This is the middle of a sub-micro servo's case, 20 × 8.2 mm in plan and 8.2 mm high, and it holds motor, potentiometer and gear pins true to each other; 200,000 a year. Measured from the centre of its lower face, a 6 mm motor enters from below at x = −6.05 (front at z = 6.4, 2.4 mm pinion collar above), a potentiometer 5.6 mm across flats sits at x = 5.6 (top at 6.25, 0.8 mm shaft upward), and steel pins of 0.7 and 0.8 mm stand at −2.83 and 1.3, feet at 6.6 and 5.9. Gears rest at z = 7.5, on the potentiometer's axis at 8.4, and the lowest wheel is 6.8 mm across on x = 1.3; a 7 mm wide board lies at the lower face, three 0.8 mm cores leave below it through a 2.5 mm slot with its floor at z = −3.7, four 1 mm screws pass on 18.1 × 5.2 mm, and 45 N can push down at x = 5.6. The top cover's two pegs, 0.7 mm thick and 0.8 mm long, enter the upper face at x = −1.5, y = ±3.2; the bottom cover has a rebate for two lips at x = −5.4, 7.2 mm wide across the case and 0.6 mm deep.

One moulding carries the lower seat of every shaft, so the centre distances come from one tool. I mould it in ABS with half a degree of draft.

The motor's bore is 6.02 mm at its top and opens downward, which suits gluing from below. The deck is 1.05 mm thick and its floor lies 0.9 mm below the upper face, so the 6.8 mm wheel runs in a well. At x = 5.6 a boss rises 1.1 mm from the deck and takes the 45 N push under the gear there.

A moulded hole this small varies by several hundredths, so a plain press fit would be loose or would split the boss. Each pin seat therefore has three crush ribs 0.04 mm high that keep the pin tight over the whole band.

Two pads key the potentiometer by its flats. A tongue reaches down into the lead's slot and leaves 0.6 mm for the 0.8 mm cores, which grips them.

CAD program (CadQuery, mm):

```python
"""Middle case. Carries motor, potentiometer and gear pins; z = 0 is the lower seam."""

from math import radians, tan
import cadquery as cq

BODY_L = 20
BODY_W = 8.2
LOWER_SEAM, UPPER_SEAM = 4.7, 12.9
CORNER_R, EDGE_R = 0.8, 0.2
WALL, END_WALL, FLOOR = 1.05, 1.2, 1.0
WELL_DEPTH, CEILING_R = 0.9, 0.15  # the deck is the floor of a well for the lowest gears
DRAFT = 0.5
SCREW_PITCH_X, SCREW_PITCH_Y = 18.1, 5.2
SCREW_HOLE_D = 1.05
POST_R = 1.1
POST_ROOT_R = 0.3
PEG_X = -1.5
PEG_PITCH = 6.4
PEG_D, PEG_H = 0.7, 0.8  # they enter last, when the spline and the pressed pins have led the cover down
PEG_PLAY = 0.2  # on the diameter: the gear pins set the top cover, and the pegs only keep a knock from shifting it further
LIP_X, LIP_L, LIP_T, LIP_H = -5.4, 3.0, 0.3, 0.5
SLOT_W = 2.5
SLOT_Z = FLOOR
LEAD_GAP = 0.6  # under the tongue, which squeezes the cores by a quarter
PIN_PRESS = 0.01
SEAT_PLAY = 0.02
RUN_PLAY = 0.03
PIN_RIBS, PIN_RIB_D, PIN_RIB_H = 3, 0.3, 0.04  # crush ribs keep each pin tight and upright over the seat's whole band, 0 to +0.06 on the diameter
SIDE_PLAY, END_PLAY = 0.1, 0.1
LEAD_IN, FINE_LEAD_IN = 0.3, 0.15  # the fine one where the wall is too thin for more
OUTPUT_X = 5.6


def centre_distance(module, pinion_teeth, wheel_teeth):
    return module * (pinion_teeth + wheel_teeth) / 2


TO_FIRST = centre_distance(module=0.15, pinion_teeth=10, wheel_teeth=33)
TO_SECOND = centre_distance(module=0.15, pinion_teeth=11, wheel_teeth=44)
TO_THIRD = centre_distance(module=0.2, pinion_teeth=11, wheel_teeth=32)
MAIN_PIN_X = OUTPUT_X - TO_THIRD
SMALL_PIN_X = MAIN_PIN_X - TO_SECOND
MOTOR_X = SMALL_PIN_X - TO_FIRST
WELL_D = 7.0
WELL_W = 4.4
WELL_END_D = 5.2
OUTPUT_BOSS_D = 3.0
SECOND_FACE = 0.7
WHEEL_GAP = 0.2
THRUST_H = 0.2
DECK_Z = UPPER_SEAM - WELL_DEPTH
UNDER_DECK = DECK_Z - WALL
SECOND_Z = DECK_Z + THRUST_H
THIRD_Z = SECOND_Z + SECOND_FACE + WHEEL_GAP
SMALL_PIN_D = 0.7
SMALL_PIN_Z = 11.3
MAIN_PIN_D = 0.8
MAIN_PIN_Z = 10.6
PIN_BOSS_D = 2.2
PIN_BOSS_Z = 10.1
MOTOR_D = 6
MOTOR_L = 10
MOTOR_WALL = 0.9
PINION_HOLE_D = 3.2
MOTOR_Z = FLOOR + END_PLAY + MOTOR_L  # its front face
POT_W = 5.6
POT_TAIL = 3.0
ROOM_X0 = -3.1
KEY_PAD_T, KEY_PAD_H = 0.3, 2.0
POT_SHAFT_D = 0.8
BOARD_X0 = -2.8
BOARD_X1 = 8.1
BOARD_W = 7.0
BOARD_CHAMFER = 1.5
BOARD_SINK = 0.35
MOTOR_NOTCH_W = 4.4
REBATE_W = BOARD_W + 2 * SIDE_PLAY
ON_BASE = (True, True, False)


def room_outline(x0, post_r):
    """The inside of a case moulding from x0 on: a rectangle less the screw posts."""
    x1 = BODY_L / 2 - END_WALL
    return (
        cq.Sketch()
        .push([((x0 + x1) / 2, 0)])
        .rect(x1 - x0, BODY_W - 2 * WALL)
        .reset()
        .rarray(SCREW_PITCH_X, SCREW_PITCH_Y, 2, 2)
        .circle(post_r, mode="s")
        .reset()
        .vertices("not <X")
        .fillet(POST_ROOT_R)
        .reset()
    )


def drafted(outline, height, tube):
    """A room: the outline raised from z = 0, less a tube, its sides leaning in and rounded into the ceiling."""
    return (
        cq.Workplane("XY")
        .placeSketch(outline)
        .extrude(height, taper=DRAFT)
        .cut(tube)
        .faces(">Z")
        .edges()
        .fillet(CEILING_R)
    )


def at(x, z):
    return cq.Workplane("XY", origin=(x, 0, z))


height, deck, room, lean = UPPER_SEAM - LOWER_SEAM, DECK_Z - LOWER_SEAM, UNDER_DECK - LOWER_SEAM, tan(radians(DRAFT))
seat_r, bearing_r = (MOTOR_D + SEAT_PLAY) / 2, (POT_SHAFT_D + RUN_PLAY) / 2
bore = MOTOR_Z - LOWER_SEAM
mouth_r = seat_r + bore * lean
case = (
    cq.Workplane("XY")
    .placeSketch(cq.Sketch().rect(BODY_L, BODY_W).vertices().fillet(CORNER_R).reset())
    .extrude(height, taper=DRAFT)
)

# A room for potentiometer and board, the board's rebate, which runs out into the motor's bore, and that bore
tube_r = mouth_r + MOTOR_WALL
tube = cq.Solid.makeCone(tube_r, tube_r + room * lean, room, cq.Vector(MOTOR_X, 0, 0))
board = (
    at((BOARD_X0 + BOARD_X1) / 2, 0)
    .box(BOARD_X1 - BOARD_X0 + 2 * SIDE_PLAY, REBATE_W, BOARD_SINK, centered=ON_BASE)
    .faces(">X")
    .edges("|Z")
    .chamfer(BOARD_CHAMFER)
)
case = (
    case.cut(drafted(room_outline(ROOM_X0, POST_R), room, tube))
    .cut(board)
    .cut(at(BOARD_X0, 0).box(MOTOR_D, MOTOR_NOTCH_W, BOARD_SINK, centered=ON_BASE))
    .cut(cq.Solid.makeCone(mouth_r, seat_r, bore, cq.Vector(MOTOR_X, 0, 0)))
    .cut(cq.Solid.makeCone(mouth_r + FINE_LEAD_IN, mouth_r - FINE_LEAD_IN, 2 * FINE_LEAD_IN, cq.Vector(MOTOR_X, 0, 0)))
)

# Two pads key the potentiometer by its flat sides
case = case.union(
    at(OUTPUT_X - POT_TAIL / 2, room)
    .rarray(1, POT_W + SEAT_PLAY + KEY_PAD_T, 1, 2)
    .rect(POT_TAIL, KEY_PAD_T)
    .extrude(-KEY_PAD_H)
)

# Lips locate the bottom cover
case = case.union(
    at(LIP_X, 0)
    .rarray(1, REBATE_W - SIDE_PLAY - LIP_T, 1, 2)
    .rect(LIP_L, LIP_T)
    .extrude(-LIP_H)
)

# The tongue closes the bottom cover's slot and grips the lead
tongue_l, tongue_w = END_WALL - SEAT_PLAY, SLOT_W - 2 * SIDE_PLAY
tongue_h = LOWER_SEAM - SLOT_Z - LEAD_GAP
case = case.union(
    at(BODY_L / 2 - END_WALL + tongue_l / 2, 0)
    .rect(tongue_l, tongue_w)
    .workplane(offset=-tongue_h)
    .rect(tongue_l - 2 * tongue_h * lean, tongue_w - 2 * tongue_h * lean)
    .loft(ruled=True)
    .faces("<Z")
    .edges("|Y")
    .fillet(EDGE_R)
)

# Gear well and thrust bosses; the second wheel's room trims the outer two. The high one takes the push of fitting a horn
case = case.cut(
    at((MOTOR_X + MAIN_PIN_X) / 2, deck).slot2D(MAIN_PIN_X - MOTOR_X + WELL_W, WELL_W).extrude(WELL_DEPTH)
)
for x in (MOTOR_X, OUTPUT_X):
    case = case.cut(at(x, deck).circle(WELL_END_D / 2).extrude(WELL_DEPTH))
for x, d, gear_z in ((SMALL_PIN_X, PIN_BOSS_D, SECOND_Z), (OUTPUT_X, OUTPUT_BOSS_D, THIRD_Z)):
    case = case.union(at(x, deck).circle(d / 2).extrude(gear_z - DECK_Z))
case = case.cut(at(MAIN_PIN_X, deck).circle(WELL_D / 2).extrude(height))
case = case.union(at(MAIN_PIN_X, deck + THRUST_H).circle(PIN_BOSS_D / 2).extrude(PIN_BOSS_Z - SECOND_Z))

# The output's lower bearing, the pins' press seats, and holes for pinion, pegs and screws
ceiling = cq.Workplane(cq.Plane(origin=(OUTPUT_X, 0, room), xDir=(1, 0, 0), normal=(0, 0, -1)))
case = (
    case.copyWorkplane(ceiling)
    .pushPoints([(0, 0)])
    .cskHole(2 * bearing_r, 2 * (bearing_r + LEAD_IN), 90, THIRD_Z - UNDER_DECK)
)
for x, d, foot, lead_in in ((SMALL_PIN_X, SMALL_PIN_D, SMALL_PIN_Z, FINE_LEAD_IN), (MAIN_PIN_X, MAIN_PIN_D, MAIN_PIN_Z, LEAD_IN)):
    case = (
        case.copyWorkplane(at(x, deck + THRUST_H))
        .pushPoints([(0, 0)])
        .cskHole(d - PIN_PRESS, d - PIN_PRESS + 2 * lead_in, 90, SECOND_Z - foot)
    )
    case = case.union(
        at(x, foot - LOWER_SEAM)
        .polarArray((d - PIN_PRESS + PIN_RIB_D) / 2 - PIN_RIB_H, 0, 360, PIN_RIBS)
        .circle(PIN_RIB_D / 2)
        .extrude(SECOND_Z - lead_in - foot)
    )
case = case.cut(at(MOTOR_X, deck).circle(PINION_HOLE_D / 2).extrude(-WALL))
case = (
    case.copyWorkplane(at(PEG_X, height))
    .rarray(1, PEG_PITCH, 1, 2)
    .cskHole(PEG_D + PEG_PLAY, PEG_D + PEG_PLAY + 2 * FINE_LEAD_IN, 90, PEG_H + END_PLAY)
)
screw_hole = cq.Solid.makeCone(SCREW_HOLE_D / 2 + height * lean, SCREW_HOLE_D / 2, height)
case = case.cut(
    cq.Workplane("XY")
    .rarray(SCREW_PITCH_X, SCREW_PITCH_Y, 2, 2)
    .eachpoint(lambda loc: screw_hole.moved(loc))
)

result = case
```
